Rover users bolt their own equipment to the deck. Two of these rails, one on each side, give them the slots to do it, and also carry the computer's tray. The build needs 4,000 a year. Measure x from the rail's middle and z from the deck.

1. Accessories use standard M3 nuts for a 6 mm T-slot, open upward. A nut must slide the whole length without catching.
2. The deck offers M3 threads on the rail's centre line at x -60, 0 and 60, reached from above only.
3. End caps, 20 wide, stand with their faces at x ±72.6.
4. The tray lies on top, 10 above the deck, and is held by nuts at x -14 and 31.6. Screw heads under it, 4.7 in diameter and 1.4 high, hang into the slot at x -20.2 and 37.8.
5. Payload: 20 N on each rail.

A 6 mm slot for standard nuts is what stock 10 x 20 profile already has, so the rail is 6063-T6 extrusion sawn to 144 mm. That leaves 0.6 mm to each end cap.

The deck's screws must go in from above, through the slot, and yet not stop a nut. The slot's floor is 4 mm thick. Each 3.4 mm hole gets a pocket 6 mm wide and 1.9 deep; an M3 button head, 1.65 high, then lies 0.25 mm under the floor. There are still 2.1 mm of metal beneath it, ample for a third of 20 N.

The slot's mouth is 6.2 mm wide, so the tray's 4.7 mm screw heads drop into it. Under lips 1.5 mm thick it widens to 10 mm for the nut. After sawing, the three holes and their pockets are the only machining; the rail is then anodised.

CAD program (FreeCAD, mm):

```python
"""Rail."""

import FreeCAD as App
import Part
from FreeCAD import Vector

CLEAR = {2: 2.4, 2.5: 2.9, 3: 3.4, 4: 4.5}
RAIL_L = 144
RAIL_H = 10
RAIL_W = 20
RAIL_SCREWS = (-60, 0, 60)
RAIL_FLOOR = 4
RAIL_VOID = 3.2
RAIL_POCKET = (6, 1.9)  # sinks each screw's head under the slot's floor, so that a nut runs the whole rail
RAIL_SLOT = [(3.1, 10), (3.1, 8.5), (5, 8.5), (5, 6), (3, RAIL_FLOOR)]  # slot 6


def both_sides(half):
    """A closed outline from its half on the +x side of the sketch."""
    return [*half, *((-x, y) for x, y in reversed(half) if x)]


section = both_sides([(RAIL_W / 2 - 1.5, 0), (RAIL_W / 2, 1.5), (RAIL_W / 2, RAIL_H), *RAIL_SLOT])
points = [Vector(-RAIL_L / 2, y, z) for y, z in section]
rail = Part.Face(Part.makePolygon(points + points[:1])).extrude(Vector(RAIL_L, 0, 0))

edges = [e for e in rail.Edges if e.BoundBox.XLength > RAIL_L / 2 and e.CenterOfMass.z > RAIL_FLOOR + 0.1]
rail = rail.makeFillet(0.4, edges)

cuts = [
    Part.makeCylinder(RAIL_VOID / 2, RAIL_L, Vector(-RAIL_L / 2, y, 3.5), Vector(1, 0, 0))
    for y in (-7, 7)
]
for x in RAIL_SCREWS:
    hole = Part.makeCylinder(CLEAR[3] / 2, RAIL_FLOOR, Vector(x, 0, 0))
    pocket = Part.makeCylinder(
        RAIL_POCKET[0] / 2, RAIL_POCKET[1] + RAIL_FLOOR, Vector(x, 0, RAIL_FLOOR - RAIL_POCKET[1])
    )
    cuts.append(hole.fuse(pocket))

result = rail.cut(cuts)
Part.show(result)
```
